A servomotor stands upright on a robot's column and turns it through a spur pair. This is the driving gear. Measure downward from the motor's mounting face.

- Motor: the rotor's nose ends at 20 and has a bore of 28, 45 deep, with an 8 mm keyway.
- Driven gear: 100 teeth, module 2.5, 25 wide, from 38 to 63, with its axis 150 away.
- The gear is fitted to the motor first, and both are lowered through a 62 mm hole.
- Torque 27 N m, 75 at peak, reversing; about 4,300 rpm; in oil.
- Our shop hobs gears but can't grind their flanks.
- 1,500 a year.

The centre distance fixes 20 teeth: (100 + 20) × 2.5 / 2 = 150. The tips are then 55 mm across and pass the 62 mm hole.

Gear and shank are one piece of 42CrMo4. It is quenched and tempered as bar, turned, ground on the shank and hobbed last, running on that shank. Flanks that can't be ground mustn't be quenched after cutting; nitriding hardens them with little distortion.

The teeth are 28 wide, 1.5 more than the driven gear at each end, so small height errors cost no contact. At 75 N m the tooth force is 3,000 N. Over 25 × 2.5 mm, with a form factor of about 2.8, the root sees 134 MPa.

A 38 mm neck lies below the tooth roots, so the hob runs out freely, and it forms the shoulder against the rotor. The shank is a light press fit. Its 8 by 32 key carries the peak at about 75 MPa.

The model, in CadQuery:

```python
"""Motor pinion. z runs up from the gear's lower end, 64.5 below the motor's mounting face, and the shank points up into the rotor.
MOTOR_1_AT and CENTRE_GEAR_Z give heights above the underside of the robot's base."""

import math
import cadquery as cq

KEY_W, KEY_H, KEY_SUNK, KEY_LENGTH = 8, 7, 4, 32  # DIN 6885: sunk is the depth in the shaft
PRESS = 0.03

MOTOR_NOSE, MOTOR_BORE, MOTOR_BORE_DEPTH = 20, 28, 45
MODULE, TEETH, WIDTH = 2.5, 20, 28
BACKLASH = 0.05
MOTOR_1_AT = 366
CENTRE_GEAR_Z = 303


def stepped(*steps, edge=0.5):
    """The outside of a shaft from z0, d1, z1, d2, z2 ..., with every outer edge broken."""
    heights, radii, points = steps[::2], [0, *(d / 2 for d in steps[1::2]), 0], []
    for z0, z1, before, r, after in zip(heights, heights[1:], radii, radii[1:], radii[2:]):
        points += [(r - edge, z0), (r, z0 + edge)] if r > before + edge else [(r, z0)]
        points += [(r, z1 - edge), (r - edge, z1)] if r > after + edge else [(r, z1)]
    return points


def keyseat(d, z):
    profile = cq.Sketch().rect(KEY_LENGTH, KEY_W).vertices().fillet(KEY_W / 2 - 0.01)
    plane = cq.Plane(origin=(d / 2 - KEY_SUNK, 0, z), xDir=(0, 0, 1), normal=(1, 0, 0))
    return cq.Workplane(plane).placeSketch(profile).extrude(KEY_H)


def flank(module, teeth, backlash, steps):
    """(radius, half angle) up one side of a 20 degree involute tooth."""
    r, pressure = module * teeth / 2, math.radians(20)
    base, root, tip = r * math.cos(pressure), r - 1.25 * module, r + module
    involute = lambda a: math.tan(a) - a
    half = (math.pi * module / 2 - backlash) / (2 * r) + involute(pressure)
    low = max(base, root)
    radii = [low + (tip - low) * (k / steps) ** 1.4 for k in range(steps + 1)]
    return [(root, half)] * (root < base) + [(q, half - involute(math.acos(min(base / q, 1)))) for q in radii]


TIP_R = MODULE * (TEETH / 2 + 1)


def tooth_spaces():
    """A ring around the gear's outline, to be cut from the blank."""
    side = flank(MODULE, TEETH, BACKLASH, 2)
    at = lambda r, a: (r * math.cos(a), r * math.sin(a))
    root, half = side[0]
    ring = cq.Workplane("XY").circle(TIP_R + 1).moveTo(*at(root, -half))
    for k in range(TEETH):
        middle, following = (2 * math.pi * i / TEETH for i in (k, k + 1))
        up, down = [at(r, middle - a) for r, a in side], [at(r, middle + a) for r, a in side[::-1]]
        ring = (
            ring.lineTo(*up[1])
            .threePointArc(up[2], up[3])
            .threePointArc(at(TIP_R, middle), down[0])
            .threePointArc(down[1], down[2])
            .lineTo(*down[3])
            .threePointArc(at(root, (middle + following) / 2), at(root, following - half))
        )
    return ring.close().extrude(WIDTH)


BLANK_D = 2 * TIP_R - 0.1
PINION_1_Z = CENTRE_GEAR_Z - 1.5
PINION_1_NECK = MOTOR_1_AT - MOTOR_NOSE - PINION_1_Z
PINION_1_TOP = PINION_1_NECK + MOTOR_BORE_DEPTH - 2
MOTOR_PINION = stepped(0, BLANK_D, WIDTH, 38, PINION_1_NECK, MOTOR_BORE + PRESS, PINION_1_TOP)
PINION_1_KEY = PINION_1_NECK + MOTOR_BORE_DEPTH / 2

result = (
    cq.Workplane("XZ")
    .polyline([(0, 0), *MOTOR_PINION, (0, PINION_1_TOP)])
    .close()
    .revolve(360, (0, 0, 0), (0, 1, 0))
    .cut(tooth_spaces())
    .cut(keyseat(MOTOR_BORE, PINION_1_KEY))
)
```
